- Job: carry the bearings of a line swivel in the tail of a hanging camera probe, and form the recess in which its eye hides.
- Datum: top face of the tail plate, on the axis, z into the probe.
- Tail plate: 4 mm thick, bore 103.4 mm; foam seals the joint.
- Four hexagonal rod feet, 8 mm across flats, clamp the part to the plate by M4 screws at radius 57.5 mm, at 30°, 150°, 210° and 330°.
- Two bearings 10 × 26 × 8, centres 18 mm apart, and a shaft seal 20 × 28 × 4 on the eye's side.
- Closing cap: 38 mm across, spigot 25.9 × 4.9 mm with an O-ring, three M3 screws at radius 16 mm.
- The eye reaches 36 mm below its collar and must stay above the floor; a karabiner needs about 90 mm of width.
- Room: 126 mm across up to z = 4, 120 mm above.
- Pull 500 N, up to 45° off axis. Drips collect in the recess.
- 20 a year.

Seats for bearings and seal must share one axis, so I turn the cup from 6061-T6 bar and finish the holes on the mill. The alloy is left bare, since it stands up to drips.

The well is 100 mm wide with a 1.5 mm wall, which leaves 0.2 mm a side in the plate. Its roof starts at z = 36, deep enough for the eye. The seal's pocket comes first, then a lip 2.5 mm thick with a 22 mm bore, then the 26 mm bearing bore. The pull lands on that lip: 500 / (π × 26 × 2.5) = 2.4 MPa in shear at its root.

The bore is 31 mm deep: 26 for the bearing stack and 5 for the cap's spigot. A 38 mm hub leaves a 6 mm wall for the three M3 threads. The flange, 124 mm across and 3 mm thick, supports the whole of each rod foot, so the screws clamp metal on metal. A groove 1 mm deep beneath it sets the foam's squeeze.

The part in CadQuery (millimetres):

```python
"""Swivel cup."""

import math
import cadquery as cq

LEAD_IN, SMALL_LEAD_IN = 0.5, 0.3
CLEAR = {2: 2.2, 2.5: 2.9, 3: 3.4, 4: 4.5, 5: 5.3}
GASKET_GAP = 1
GASKET_PLAY = 0.25
CUP_GASKET_W = 2.5
PILOT_PLAY = 0.4
PILOT_H = 3
ROD_R = 57.5
ROD_ANGLES = [30, 150, 210, 330]
FOOT_SCREW_D = 4
WELL_D, WELL_H, WELL_WALL, WELL_ROOF_T = 100, 36, 1.5, 3
CUP_FLANGE_D, CUP_FLANGE_T = 124, 3  # clamped under the rod feet
BEARING_D = 26
BEARING_W = 8
BEARING_SPAN = 18
SEAL_D = 28
SEAL_W = 4
LIP_D = 22
LIP_T = 2.5
HUB_D = 38
RETAINER_SCREW_R = 16
RETAINER_SCREW_ANGLES = [0, 120, 240]
RETAINER_TAP_L = 8
SPIGOT_L = 5
CUP_D = WELL_D + 2 * WELL_WALL
TAIL_BORE = CUP_D + PILOT_PLAY
CUP_GROOVE_R = TAIL_BORE / 2 + CUP_GASKET_W + GASKET_PLAY
ROOF_Z = WELL_H + WELL_ROOF_T
SEAT_Z = WELL_H + SEAL_W + LIP_T
BEARING_STACK = BEARING_SPAN + BEARING_W
CUP_H = SEAT_Z + BEARING_STACK + SPIGOT_L


def polar(radius, angle):
    return (radius * math.cos(math.radians(angle)), radius * math.sin(math.radians(angle)))


def around(radius, angles):
    return [polar(radius, angle) for angle in angles]


well, wall, flange, hub, c = WELL_D / 2, CUP_D / 2, CUP_FLANGE_D / 2, HUB_D / 2, LEAD_IN
seat, lip, seal, mouth = BEARING_D / 2, LIP_D / 2, SEAL_D / 2, SMALL_LEAD_IN
cup = (
    cq.Workplane("XZ")
    .polyline([(well, -PILOT_H + mouth), (well + mouth, -PILOT_H), (wall - mouth, -PILOT_H), (wall, -PILOT_H + mouth),
               (wall, GASKET_GAP), (CUP_GROOVE_R, GASKET_GAP), (CUP_GROOVE_R, 0),
               (flange, 0), (flange, CUP_FLANGE_T), (wall, CUP_FLANGE_T), (wall, ROOF_Z - c), (wall - c, ROOF_Z), (hub, ROOF_Z),
               (hub, CUP_H - c), (hub - c, CUP_H), (seat + c, CUP_H), (seat, CUP_H - c), (seat, SEAT_Z), (lip, SEAT_Z),
               (lip, WELL_H + SEAL_W), (seal, WELL_H + SEAL_W), (seal, WELL_H + c), (seal + c, WELL_H), (well, WELL_H)])
    .close()
    .revolve(360, (0, 0, 0), (0, 1, 0))
)
cup = (
    cup.copyWorkplane(cq.Workplane("XY", origin=(0, 0, CUP_FLANGE_T)))
    .pushPoints(around(ROD_R, ROD_ANGLES))
    .hole(CLEAR[FOOT_SCREW_D], CUP_FLANGE_T + 1)
)
cup = (
    cup.copyWorkplane(cq.Workplane("XY", origin=(0, 0, CUP_H)))
    .pushPoints(around(RETAINER_SCREW_R, RETAINER_SCREW_ANGLES))
    .hole(3, RETAINER_TAP_L)
    .pushPoints(around(RETAINER_SCREW_R, RETAINER_SCREW_ANGLES))
    .hole(2.5, RETAINER_TAP_L + 2)
)

result = cup
```
